Speed, time and temperature of a laboratory centrifuge are set with one endless rotary control.

- Datum: the rear face of the panel frame, heights in mm, positive toward the user.
- The frame with its foil is 2.75 thick and has a 30 mm round opening.
- A soft foam gasket, 1.5 thick, lies behind the frame with a 29 mm opening. The knob has to close it against liquid.
- The encoder's shaft is 6 mm across and ends at 15.5. From 3 upward it has a flat, 1.5 from the axis. The encoder's 8 mm bush ends at 0.5.
- Detents need 15 N·mm.
- The knob goes onto the shaft before the frame is fitted over it.
- 1,200 a year.

The knob is an injection-moulded ABS cap with a hub inside. It measures 29 mm at the foot, which leaves 0.5 mm all round in the frame, and about 27 mm at the top. A detent then takes 15 / 14 = 1.1 N at the fingertip. It stands nearly 16 mm above the foil, enough for two fingers to hold.

A brim of 31.6 mm lies behind the gasket to close the gap. It is wider than the frame's opening, so the knob also stays in if its grip on the shaft loosens. The bore ends at 15.5, so that the knob stops on the shaft's end; with 0.6 mm of room above the shaft, a push on the knob could take the brim off the gasket. The brim's upper face is at -1.2, because at -1.5 it would only touch the gasket and not seal reliably; so it squeezes the gasket by 0.3 mm. Its rubbing then adds to the force of the detent. If the foam presses with some 20 kPa on the 77 mm² between the frame's opening and the brim's edge, that is 1.5 N, and dry, at a friction of 0.7, it takes 1.5 × 0.7 × 15.4 = 16 N·mm to turn. That is as much as the detent itself, and the knob could stop between two clicks. So the brim gets a smear of silicone grease, which at a friction of 0.2 leaves about 5 N·mm, or 0.3 N more at the fingertip. Both figures rest on assumed values for the foam; a sample must show that the clicks stay clear and that the gap stays tight.

The hub's bore has a flat to carry the torque. It starts at 6.14 mm and tapers by half a degree a side, so it starts easily on the shaft and tightens as it goes down. At the shaft's end it is 0.05 mm too tight across the round and across the flat, so the knob is pressed on until it stops. A flat that started level with the shaft's would make that 0.13 mm across the flat, and the knob could stick short of its stop. The hub begins at 4.5 mm, above the round part of the shaft and clear of the encoder's bush.

Outer wall and top are about 2 mm thick, so they cool evenly in the mould. Only over the bore is the top 3 mm thick, and it may sink slightly there.

The part in build123d (millimetres):

```python
"""Knob."""

from build123d import *

CUT = Mode.SUBTRACT
BRIM_Z, BRIM_TOP, BRIM_W = -2.7, -1.2, 1.3  # the brim squeezes the gasket behind the frame by 0.3
KNOB_D = 29


def outline(*corners):
    """A closed outline; a corner's third number is its radius."""
    with BuildSketch() as shape:
        area = sum(a[0] * b[1] - a[1] * b[0] for a, b in zip(corners, corners[1:] + corners[:1]))
        Polygon(*[c[:2] for c in (corners if area > 0 else corners[::-1])], align=None)
        for x, y, radius in (c for c in corners if len(c) == 3):
            fillet(shape.vertices().sort_by_distance((x, y, 0))[0], radius)
    return shape.sketch


def turned(*corners):
    """A solid of revolution about z from its half section (r, z)."""
    with BuildPart() as body:
        with BuildSketch(Plane.XZ):
            add(outline(*corners))
        revolve(axis=Axis.Z)
    return body.part


r = KNOB_D / 2
with BuildPart() as knob:
    add(turned((r + BRIM_W, BRIM_Z), (r + BRIM_W, BRIM_TOP), (r, BRIM_TOP), (r - 1, 17.5, 3), (0, 18.5), (0, 16.5), (r - 3, 15.5, 1), (r - 2, BRIM_Z)))
    add(turned((0, 4.5), (4.1, 4.5), (4.3, 17), (0, 17)))
    with BuildSketch(Plane.XY.offset(3.5)):  # seat for a 6 mm shaft with a flat
        Circle(3.08)
        with Locations((0, 3.08)):
            Rectangle(6, 3, mode=CUT)
    extrude(amount=12, taper=0.5, mode=CUT)  # the knob stops on the shaft's end

result = knob.part
```
